A hand-sized probe looks at a hanging hose from two sides. Each side needs a leg that holds three distance sensors. The datum is the probe box's flat end and the tool axis z; the leg stands on the +y side.

- The sensors look inward from a face that leans 44° from z. It starts at y 2.5, z 6 mm; the sensors sit 42, 62 and 82 mm along it.
- Sensor board: 22 × 11 × 3 mm, long side across the leg, with M2 threads 15 mm apart. It needs a clear window of 8 × 4 mm.
- Box end: 78 × 70 mm. Tapping screws of 2.9 mm come through it at (±11, 16), and three leads through a 9 mm hole at (0, 26).
- A second leg stands half a turn round z, so stay at y above 1 mm.
- The sensors must be reachable, and covered in use.
- Indoors and dry; light knocks.
- 900 a year.

The leg is a slanted hollow box with a solid foot, light and hardly loaded. Printed in PETG it needs no mould, and the slant costs nothing. It is printed lying on the sensors' face, so that the windows and screw holes come out square to it.

The body reaches 94 mm along the sensors' face from its start, and is 99 mm long with the tip of the foot, 36 mm wide and 26 mm deep. The foot is cut flat to the box end and stops at y 1.5 mm, which leaves 3 mm between the two legs. Two 2.5 mm pilot holes take the screws from inside the box, and a 9 mm channel leads the wires into the pocket.

The pocket is 26 mm wide for the 22 mm boards and opens at the back. Its floor is 2.5 mm thick, with three 8 × 4 mm windows and six 2.4 mm holes, so each board is held by M2 screws from the front. The side walls are 5 mm, enough for four pilot holes for a back cover's screws. A recess 4.5 mm deep lies in the front face near the root.

CAD program (CadQuery, mm):

```python
"""Probe leg, drawn lying on its sensors' face: x runs along that face from its start, y across it and z toward the open back.

LEG_PLANE is its place on the probe, where z is the tool axis and the box's flat end lies at PROBE_END.
"""

import math
import cadquery as cq

CLEARANCE = {2: 2.4, 3: 3.4, 4: 4.5, 5: 5.5, 8: 9}
SMALL_PILOT, LARGE_PILOT = 1.9, 2.5
PROBE_END = 292
PROBE_WALL = 2.5
LEG_LENGTH, LEG_THICK, LEG_WIDE, LEG_ANGLE, LEG_ROOT, LEG_COVER, LEG_RECESS = 94, 28, 36, 44, (6, 2.5), 2, (29, 4.5)
LEG_SCREWS = ((11, 16), (-11, 16))
LEG_WIRES = (0, 26, 9)
RANGERS = (42, 62, 82)
RANGER_SCREWS = 15


def oblong(width, height, radius, depth, centre=(0, 0, 0)):
    """A block with rounded upright edges, standing on centre."""
    return (
        cq.Workplane("XY", origin=centre)
        .box(width, height, depth, centered=(True, True, False))
        .edges("|Z")
        .fillet(radius)
    )


def plain_holes(plane, spots, diameter, top, bottom):
    return plane.workplane(offset=bottom).pushPoints(spots).circle(diameter / 2).extrude(top - bottom)


SLOPE = math.radians(LEG_ANGLE)
LEG_PLANE = cq.Plane(
    origin=(0, LEG_ROOT[1], PROBE_END + LEG_ROOT[0]),
    xDir=(0, math.sin(SLOPE), math.cos(SLOPE)),
    normal=(0, math.cos(SLOPE), -math.sin(SLOPE)),
)
LEG_TOP, LEG_POCKET = LEG_THICK - LEG_COVER, (22, LEG_LENGTH - PROBE_WALL, LEG_WIDE - 10)
LEG_COVER_SCREWS = [(u, v) for u in (30, LEG_LENGTH - 5) for v in (LEG_WIDE / 2 - 2.5, 2.5 - LEG_WIDE / 2)]
RANGER_SPOTS = [(u, v) for u in RANGERS for v in (RANGER_SCREWS / 2, -RANGER_SCREWS / 2)]


def make_probe_leg():
    start, end, wide = LEG_POCKET
    base = cq.Workplane("XY")
    # the probe's own frame, seen from the leg
    probe = cq.Workplane(cq.Plane(cq.Location(LEG_PLANE).inverse))

    # the leg's block, cut off where it meets the probe
    room = (
        probe.workplane(offset=PROBE_END)
        .center(0, LEG_ROOT[1] - 1)
        .box(200, 200, 200, centered=(True, False, False))
    )
    leg = oblong(2 * LEG_LENGTH, LEG_WIDE, 1, LEG_TOP).intersect(room)

    # pocket, and the step over the recess for the root
    leg = leg.cut(oblong(end - start, wide, 2, LEG_TOP, ((start + end) / 2, 0, PROBE_WALL)))
    step = cq.Workplane("XY", origin=(start - 2, 0, PROBE_WALL)).box(
        LEG_RECESS[0] + PROBE_WALL + 2 - start, wide, LEG_RECESS[1], centered=(False, True, False)
    )
    leg = leg.union(step).cut(oblong(2 * LEG_RECESS[0], wide, 1, LEG_RECESS[1]))

    # screws and wires at the root, along the tool axis
    leg = leg.cut(plain_holes(probe, LEG_SCREWS, LARGE_PILOT, PROBE_END + 8, PROBE_END - 1))
    leg = leg.cut(plain_holes(probe, [LEG_WIRES[:2]], LEG_WIRES[2], PROBE_END + 16, PROBE_END - 1))

    # cover screws, and the rangers' screws and windows
    leg = leg.cut(plain_holes(base, LEG_COVER_SCREWS, SMALL_PILOT, LEG_TOP, LEG_TOP - 6))
    leg = leg.cut(plain_holes(base, RANGER_SPOTS, CLEARANCE[2], PROBE_WALL, 0))
    windows = cq.Workplane("XY").pushPoints([(u, 0) for u in RANGERS]).slot2D(8, 4).extrude(PROBE_WALL)
    return leg.cut(windows)


result = make_probe_leg()
```
